The knee of a walking robot is worked by a linear unit, and this is its barrel. It joins the two end caps and holds the motor's winding. When the rod pulls, its full 3.5 kN goes from cap to cap through the barrel. Measure from the tail end.

- Tail cap: 50 mm outside, its rim at 0, male thread M47 × 1 from 2 to 8.
- Nose cap: 50 mm outside, M47 × 1 from 125 to 131. It is screwed in to set the bearings, and its rim ends up near 133.2.
- Brake coil: 44.94 outside, 15.8 to 27.8, put in from the tail.
- Winding: 44.94 outside, 33.8 to 123.5, put in from the nose. Both are bonded.
- Leads: the motor's, 4.8 mm, comes out 90° round from the tail's pin, and the brake's, 1.6 mm, 30° further on. Each runs through a bonded polyamide sleeve, 5.44 and 2.14 mm outside.

The unit swings between plates 74 mm apart. Ten a year.

The barrel is a tension member, a motor housing and a heat path at once, so I turn it from 7075 tube: 50 mm outside like the caps, 45 mm bore, 133 long. The nose cap's rim then stays 0.2 mm clear, and its thread alone sets the bearings.

Between brake and winding I leave a rib, 6 mm wide and bored 43. Each coil is pushed in from its own end until it meets the rib, so neither needs a gauge. Both lead holes, 5.5 and 2.2 mm, go through the rib. There they miss the coils, and the wall is 3.5 mm thick instead of 2.5.

The tail cap's thread pulls up tight at a chance angle, so holes drilled beforehand could end up anywhere round the pin. I therefore have each barrel screwed tight onto its own tail cap before it is drilled, and the holes marked there. The motor's lies in line with the cap's 3.6 mm sensor hole, 90° round from the pin, and the brake's 30° further on, anticlockwise seen from the nose. Then the barrel comes off and is drilled. The two stay a pair and carry the same number, and a spare barrel is marked on the cap that it will serve with.

The threads are 9 mm deep with a 3 mm relief behind them. The relief, at 47.3 mm, is the weakest ring: 206 mm², so 3.5 kN makes 17 MPa. That leaves plenty for shocks from walking.

CAD program (CadQuery, mm):

```python
"""Thigh unit barrel. z = 0 is the axis of the tail's pin, which lies along x; the barrel's tail end is at z = 20, and its nose end points up."""

import cadquery as cq

BEARINGS = {"6803": (17, 26, 5), "6804": (20, 32, 7), "6805": (25, 37, 7), "6903": (17, 30, 7)}
CELL_HOLE = 2.2
SLEEVE_D = 5.5
NUT_FLOOR, REAR_BUFFER, BUFFER_GAP, BRAKE_DISC_T, BRAKE_GAP, RIB = 2, 3, 0.5, 1.5, 0.3, 6  # the rib in the barrel lies between brake and winding
BRAKE_LANE = 120


def unit_sizes(lug, bearing, brake, head, stroke):
    """The stroke runs from buffer to buffer, and begins where the eyes are the shortest way apart."""
    ledge = lug + 4.5
    rear = ledge + 8
    seat = rear + NUT_FLOOR + REAR_BUFFER
    front = seat + stroke + head - BUFFER_GAP
    barrel = (lug + 6, front)
    disc = rear + BEARINGS[bearing][2] + 0.5
    coil = disc + BRAKE_DISC_T + BRAKE_GAP
    rib = coil + brake
    return barrel, rib


d = 50
thread, stator = d - 3, d - 5
(low, high), rib = unit_sizes(lug=14, bearing="6805", brake=12, head=26, stroke=96)
winding = rib + RIB
motor_lead = rib + RIB / 2
r, bore = thread / 2, stator / 2
edge = 0.3


def lead_hole(angle, diameter, depth=5):
    """A drill that goes in from the barrel's outside, at an angle about the z axis."""
    return (
        cq.Workplane("YZ", origin=(d / 2 - depth, 0, motor_lead))
        .circle(diameter / 2)
        .extrude(depth)
        .rotate((0, 0, 0), (0, 0, 1), angle)
    )


part = (
    cq.Workplane("XZ")
    .polyline([
        (r, low), (d / 2 - edge, low), (d / 2, low + edge),
        (d / 2, high - edge), (d / 2 - edge, high), (r, high),
        (r, high - 9), (r + 0.15, high - 9), (r + 0.15, high - 12), (bore, high - 12),
        (bore, winding), (bore - 1, winding), (bore - 1, rib), (bore, rib),
        (bore, low + 12), (r + 0.15, low + 12), (r + 0.15, low + 9), (r, low + 9),
    ])
    .close()
    .revolve(360, (0, 0), (0, 1))
)

# Both lead holes are marked with the barrel tight on its own tail cap, and drilled after that
part = part.cut(lead_hole(90, SLEEVE_D)).cut(lead_hole(BRAKE_LANE, CELL_HOLE))

result = part
```
